Wheel centre for a classroom robot car. Children and trainers must push the wheel on and pull it off by hand.

Distances run outwards from the gearbox face.

- Shaft: 3 mm, 10 long, 2.5 over a flat. The flat starts at a shoulder 2 mm out.
- Two screw heads, 2.8 mm in diameter and 9 mm apart across the shaft, reach 2.4 out.
- Fixed parts round the shaft lie within radius 9.6: the motor plate, which reaches 1.6 out, and the edge of a board, which reaches 3.7 out but comes no nearer the axis than 5.2.
- Tyre: rubber, its middle 5.2 out. It has two beads of 26.3 mm bore, each reaching from 2 to 4.8 mm either side of the middle, with a gap between them. It must stay on and be changeable.
- Loads: 0.038 N m drive, 20 N radial.
- 12,000 a year, all four wheels alike.

At 12,000 a year a small mould pays, and ABS is springy enough for a bore that grips by itself. The mould parts round the middle of the rim. Rim and boss have 1 degree of draft; the bore is straight.

The rim is 27 mm, so it stretches the tyre's beads by 0.7. A band 4 wide and 0.8 high sits between them and keeps the tyre in place.

The D bore stops on the shaft's shoulder. Only its first 2.5 mm grips, 0.08 under the shaft; the rest guides with 0.04 of play. A 1 mm slit opposite the flat lets the boss spring. I estimate 20 N to fit or draw the wheel, to be tested. The tyre's middle lies within the bore's length, so the radial load does not lever the hub off.

The boss is 5.3 mm at its end and passes the screw heads by 0.45. The walls, 1.8 mm at the rim and 1.6 across most of the face, leave the inside open round the fixed parts. Twelve teeth ring the inner edge.

CAD program (CadQuery, mm):

```python
"""Hub. z runs outwards along the axle from the middle of the tyre, which is 5.2 out from the gearbox face."""

import math
import cadquery as cq

T = 1.6  # laminate
TRACK = 89
GEARBOX_L = 9
CAN_L = 15
SHAFT_D = 3
SHAFT_FLAT = 2.5
SHAFT_L = 10
FLAT_L = 8  # the flat ends in a shoulder, which is the wheel's stop
RAIL_X = 14.5
MOTOR_X = RAIL_X + T / 2 + CAN_L + GEARBOX_L  # the gearbox's face, from the car's middle line
HUB_D = 27
HUB_FACE = MOTOR_X + SHAFT_L - TRACK / 2
HUB_WALL = 1.8
HUB_EDGE_R, HUB_FACE_R = 0.5, 1
BAND_H, BAND_W = 0.8, 4  # the tyre's beads sit either side of it
DISH_D, DISH_PAD_D, DISH_DEEP = 21.5, 6.5, 0.2
HUB_BOSS_D = 5.3
HUB_BOSS_END = HUB_FACE - FLAT_L  # pushed home, it stops on the shaft's shoulder, 0.4 off the motor plate
GRIP_L, BORE_TIGHT = 2.5, 0.08  # the free end of the slit boss is this much under the 3 mm shaft: about 20 N puts the wheel on or draws it
BORE_CORNER_R, BORE_CORNERS_APART, BORE_CORNER_Y = 0.6, 1.8, 0.5  # there the D's corners are rounded out, clear of the shaft's
BORE_PLAY = 0.04  # beyond the grip the bore only guides, and its whole flat drives
BORE_LEAD = 0.4  # on the round of the bore; the flat keeps its end face for the stop
SLIT_W, SLIT_R = 1, 7.3
TEETH, TOOTH_H = 12, 2.8  # round the inner edge
DRAFT = 1


def pair(apart):
    return (-apart / 2, apart / 2)


def near(x, y):
    """Selects the sketch's corner at this point."""
    return cq.selectors.NearestToPointSelector((x, y, 0))


slope = math.tan(math.radians(DRAFT))
rim, floor = HUB_D / 2, HUB_FACE - HUB_WALL
inner, tips = rim - HUB_WALL, -HUB_FACE - TOOTH_H
bore = (SHAFT_D - BORE_TIGHT) / 2

lead_in = cq.Workplane(
    obj=cq.Solid.makeCone(bore + BORE_LEAD, bore - BORE_LEAD, 2 * BORE_LEAD, cq.Vector(0, 0, HUB_BOSS_END))
).cut(
    cq.Workplane("XY", origin=(0, BORE_CORNER_Y, HUB_BOSS_END))
    .box(2 * SHAFT_D, SHAFT_D, SHAFT_D, centered=(True, False, True))
)

outline = [
    (0, HUB_FACE), (0, HUB_BOSS_END), (HUB_BOSS_D / 2, HUB_BOSS_END), (HUB_BOSS_D / 2 + slope * (floor - HUB_BOSS_END), floor),
    (inner - slope * floor, floor), (inner - slope * tips, tips), (rim + slope * (tips + BAND_W / 2), tips),
    (rim, -BAND_W / 2), (rim + BAND_H - slope * BAND_W / 2, -BAND_W / 2), (rim + BAND_H, 0), (rim + BAND_H - slope * BAND_W / 2, BAND_W / 2), (rim, BAND_W / 2),
    (rim - slope * (HUB_FACE - BAND_W / 2), HUB_FACE), (DISH_D / 2, HUB_FACE), (DISH_D / 2 - DISH_DEEP, HUB_FACE - DISH_DEEP),
    (DISH_PAD_D / 2 + DISH_DEEP, HUB_FACE - DISH_DEEP), (DISH_PAD_D / 2, HUB_FACE),
]
section = (
    cq.Sketch()
    .polygon(outline + outline[:1])
    .vertices(near(rim, HUB_FACE))
    .fillet(HUB_FACE_R)
    .reset()
    .vertices(near(inner, floor) + near(HUB_BOSS_D / 2, floor) + near(rim, -BAND_W / 2) + near(rim, BAND_W / 2))
    .fillet(HUB_EDGE_R)
    .reset()
)
hub = cq.Workplane("XZ").placeSketch(section).revolve(360, (0, 0, 0), (0, 1, 0))

gap = math.pi * HUB_D / TEETH / 2
notch_top = gap / 2 - TOOTH_H * math.tan(math.radians(5 * DRAFT))
between_teeth = (
    cq.Workplane("YZ", origin=(inner - 1, 0, 0))
    .polyline([(-gap / 2, tips), (gap / 2, tips), (notch_top, tips + TOOTH_H), (-notch_top, tips + TOOTH_H)])
    .close()
    .extrude(HUB_WALL + 2)
    .edges("|X")
    .edges(">Z")
    .fillet(HUB_EDGE_R)
)
for i in range(TEETH):
    hub = hub.cut(between_teeth.rotate((0, 0, 0), (0, 0, 1), i * 360 / TEETH))

# D bore for the N20's shaft, slit so that it springs
for start, over in ((HUB_BOSS_END, -BORE_TIGHT), (HUB_BOSS_END + GRIP_L, BORE_PLAY)):
    r = (SHAFT_D + over) / 2
    flat = SHAFT_FLAT - (SHAFT_D - over) / 2
    half = math.sqrt(r**2 - flat**2)
    hub = hub.cut(
        cq.Workplane("XY", origin=(0, 0, start))
        .moveTo(-half, flat)
        .threePointArc((0, -r), (half, flat))
        .close()
        .extrude(HUB_FACE - start)
    )
boss_end = cq.Workplane("XY", origin=(0, 0, HUB_BOSS_END))
hub = hub.cut(boss_end.center(0, -SLIT_R / 2).slot2D(SLIT_R, SLIT_W, 90).extrude(HUB_FACE - HUB_BOSS_END))
hub = hub.cut(
    cq.Workplane("XY", origin=(0, 0, HUB_BOSS_END))
    .pushPoints([(x, BORE_CORNER_Y) for x in pair(BORE_CORNERS_APART)])
    .circle(BORE_CORNER_R)
    .extrude(GRIP_L)
)
hub = hub.cut(lead_in)

result = hub
```
